Each foot of a toy robot is driven through one axle that carries a plastic gear and two plastic wheels. All three must turn with it and never slip. The neighbours' bores will follow the axle's diameters, but their places are fixed. Measured from the foot's middle, a long plain bearing runs from −15.3 to 3.7 mm and a short one from 13.7 to 15.3 mm. The gear lies between, from 8.8 to 13.3 mm, and is fitted before the axle goes into the case. The wheels come last, from both ends. Their hubs start 15.5 mm out, and their bores end 20.5 mm out. A child may press 30 N on one tyre, whose middle is 3.9 mm outside the bearing, and a shove can put 290 mN m through the gear. 200,000 a year.

Plastic on a smooth shaft creeps and slips, so the seats of gear and wheels are knurled. No bearing or bore may then be dragged over a knurl, and that sets the shape: the axle steps down toward its ends.

It is 41 mm long. The long bearing runs on 3.5 mm, the gear and the short bearing on 3 mm, and the wheels on 2.5 mm. The gear slips over the wheel's seat and is pressed up to the 3.5 mm shoulder, which sets its place without a gauge. The axle's ends stop the wheels in their bores. Both ends are chamfered. Smooth seats would slip, so straight knurls raise their diameter by 0.15 mm: from 9 to 13.3 mm under the gear, and from 15.5 to 20.2 mm out under each wheel. Each starts 0.2 mm from its shoulder, which leaves room for the rolls. The rest of the 3 mm step stays smooth for the short bearing. The wheels' knurls are 2.65 mm across, so the gear and both bearings pass clear over them.

Rolling sinks a knurl's grooves about as far as it lifts the ridges, which leaves a core of 2.35 mm under the wheels. There 30 N × 3.9 mm gives 117 / 1.27 = 92 MPa of bending. If one wheel takes the whole shove, its 290 N mm add 290 / 2.55 = 114 MPa of shear, and the two together count as √(92² + 3 × 114²) = 218 MPa. Soft C10C steel yields below that, at about 180 MPa, but cold extrusion lifts its yield to some 300 MPa, so it is enough if it isn't annealed afterwards. At this volume the axle is cut from wire, its steps are extruded cold and the knurls rolled, with no turning. Nickel keeps it from rusting.

The part in CadQuery (millimetres):

```python
"""Axle. Stepped, so that gear and bearings pass clear over the wheels' knurls, and the gear is pressed up to a shoulder.
Straight knurls hold gear and wheels; the short bearing's seat beside the gear stays smooth."""

import math
import cadquery as cq

AXLE_D = 3.5
GEAR_SEAT_D = 3
WHEEL_SEAT_D = 2.5
AXLE_L = 41
CASE_T = 1.6
CASE_H = 13.7
GEAR_H = 1.3
GEAR_STEP = 2.5
AXLE_GEAR_H = GEAR_H + 3 * GEAR_STEP
LAST_W = 4.5  # width of the axle's gear
KNURL = 0.15  # how much a knurl raises the diameter
KNURL_ROOM = 0.2  # from a shoulder to its knurl, for the rolls
KNURL_TIP = 0.3  # from a wheel's knurl to the axle's end, for the chamfer


def stepped(*steps):
    """The outline (radius, along) of a pin with chamfered ends, from its steps (diameter, from, to)."""
    (first, start, _), (last, _, end) = steps[0], steps[-1]
    corners = [(d / 2, along) for d, *ends in steps for along in ends][1:-1]
    return [(0, start), (0.4 * first, start), (first / 2, start + first / 10), *corners, (last / 2, end - last / 10), (0.4 * last, end), (0, end)]


def knurl_outline(d):
    """The section of a straight knurl rolled on a diameter: its grooves sink as far as its ridges rise."""
    count = round(10 * d)
    spots = [((d + KNURL * (-1) ** k) / 2, math.pi * k / count) for k in range(2 * count)]
    return [(r * math.cos(a), r * math.sin(a)) for r, a in spots]


AXLE_SHOULDER = CASE_H + CASE_T
AXLE = ((WHEEL_SEAT_D, -AXLE_L / 2, -AXLE_SHOULDER), (AXLE_D, -AXLE_SHOULDER, AXLE_GEAR_H), (GEAR_SEAT_D, AXLE_GEAR_H, AXLE_SHOULDER), (WHEEL_SEAT_D, AXLE_SHOULDER, AXLE_L / 2))
# The knurls of wheel, gear and wheel: (diameter before rolling, from, to)
KNURLS = ((WHEEL_SEAT_D, KNURL_TIP - AXLE_L / 2, -AXLE_SHOULDER - KNURL_ROOM), (GEAR_SEAT_D, AXLE_GEAR_H + KNURL_ROOM, AXLE_GEAR_H + LAST_W),
          (WHEEL_SEAT_D, AXLE_SHOULDER + KNURL_ROOM, AXLE_L / 2 - KNURL_TIP))

part = cq.Workplane("XZ").polyline(stepped(*AXLE)).close().revolve(360, (0, 0, 0), (0, 1, 0))
for d, start, end in KNURLS:
    seat = cq.Workplane("XY", origin=(0, 0, start))
    # The smooth skin makes way for the knurl
    part = part.cut(seat.circle(d).circle(d / 2 - KNURL).extrude(end - start))
    part = part.union(seat.polyline(knurl_outline(d)).close().extrude(end - start))

result = part
```
